Inside a motor's painted aluminium junction box, the installer's earth wire needs a lasting contact face. A bare boss has an M4 thread for his screw, which is the datum, and an M3 thread 11 mm from it toward the side wall, which stands 18 mm from the datum. The part has to stay in place when the M4 screw is out, and a flat 9 mm earth label is to be stuck over the M3 thread. It carries fault current for a moment only. The box may be damp; 10,000 a year.

A steel part could rust here, and bare aluminium grows an oxide under the wire's lug. I blank the tab from C260 brass and nickel plate it. The plating doesn't guard the joint under the tab: where damp creeps in, an untreated aluminium boss corrodes against the nickel, and the earth path worsens unseen. So I have the boss brushed bright and at once thinly coated with jointing compound for aluminium contacts, which keeps air and damp out of the joint, before the tab is screwed down.

It is 12 mm wide, round about the M4 hole and square toward the wall, where it ends 17.6 mm from the hole, 0.4 short of the wall. The M4 hole is 4.2 mm, so the installer's screw clamps lug, tab and boss together.

A second screw, M3 and countersunk, holds the tab by itself and keeps it from turning when the M4 screw is tightened. The sheet is 3.04 mm thick: the 6.8 mm countersink takes 1.7 of it, the head lies flush, and the label sticks flat over it.

CAD program (CadQuery, mm):

```python
"""Earth tab."""

import cadquery as cq

CLEAR = {2: 2.4, 2.5: 2.9, 3: 3.4, 4: 4.5}
EARTH_W = 12
EARTH_L = 17.6
EARTH_T = 3.04
EARTH_SCREW_Y = 11
EARTH_HOLE, EARTH_SINK = 4.2, 6.8


def earth_outline(width, length):
    """Round about the earth screw's hole, square toward the wall."""
    return (
        cq.Workplane("XY")
        .moveTo(-width / 2, 0)
        .threePointArc((0, -width / 2), (width / 2, 0))
        .lineTo(width / 2, length)
        .lineTo(-width / 2, length)
        .close()
    )


# z = 0 meets the boss, which is brushed bright and thinly coated with jointing compound for aluminium contacts
tab = (
    earth_outline(EARTH_W, EARTH_L)
    .extrude(EARTH_T)
    .edges("|Z and >Y")
    .fillet(1.5)
    .faces(">Z")
    .workplane(origin=(0, 0, EARTH_T))
    .hole(EARTH_HOLE)
    .pushPoints([(0, EARTH_SCREW_Y)])
    .cskHole(CLEAR[3], EARTH_SINK, 90)  # its screw lies under the label
)

result = tab
```
